Eight raised bars on a robot's round plastic platform carry a rack of up to 300 kg, and braking at 1.5 m/s² pushes the rack sideways. Each bar sits on the flat top within a free field of 100 × 30 mm, is held by two M3 screws that come from below, 50 mm apart, and reach 6 mm above the surface, and has a 2 mm rubber facing glued on its upper side. An uneven rack may put 1 kN on one bar. The hall is dry, and 1,600 bars are needed a year.

The screws set the height. They reach 6 mm into the bar, so 8 mm of thickness leaves 2 mm between their tips and the rubber.

The bar is 88 × 12 mm with 4 mm corner radii. That gives 1,042 mm² of bearing area, and 1 kN presses with about 1 MPa, which PA6 and the rubber both take. Braking pushes with 300 × 1.5 = 450 N. A bar that carries 1 kN of the rack's 2,943 N takes 153 N of that, or 76 N for each M3 screw.

It is milled from PA6, as a plain block with two M3 threads through it. Top and bottom are alike, so it can't be fitted wrongly. No screw head shows on top, and the rubber facing has the bar's full outline to bond to.

The model, in FreeCAD:

```python
"""Platform bar."""

import FreeCAD as App
import Part
from FreeCAD import Vector

RIB = (88, 12, 8)
RIB_HOLES = 50
RIB_CORNER = 4
SIDES = (1, -1)


def bore(shape, d, spots, depth):
    """Plain holes through all at spots on the XY plane."""
    tools = [Part.makeCylinder(d / 2, depth + 2, Vector(x, y, -1)) for x, y in spots]
    return shape.cut(tools)


bar = Part.makeBox(RIB[0], RIB[1], RIB[2], Vector(-RIB[0] / 2, -RIB[1] / 2, 0))
corners = [
    e for e in bar.Edges
    if abs(e.BoundBox.ZLength - RIB[2]) < 0.01
]
bar = bar.makeFillet(RIB_CORNER, corners)
bar = bore(bar, 3, [(s * RIB_HOLES / 2, 0) for s in SIDES], RIB[2])

result = bar
Part.show(result)
```
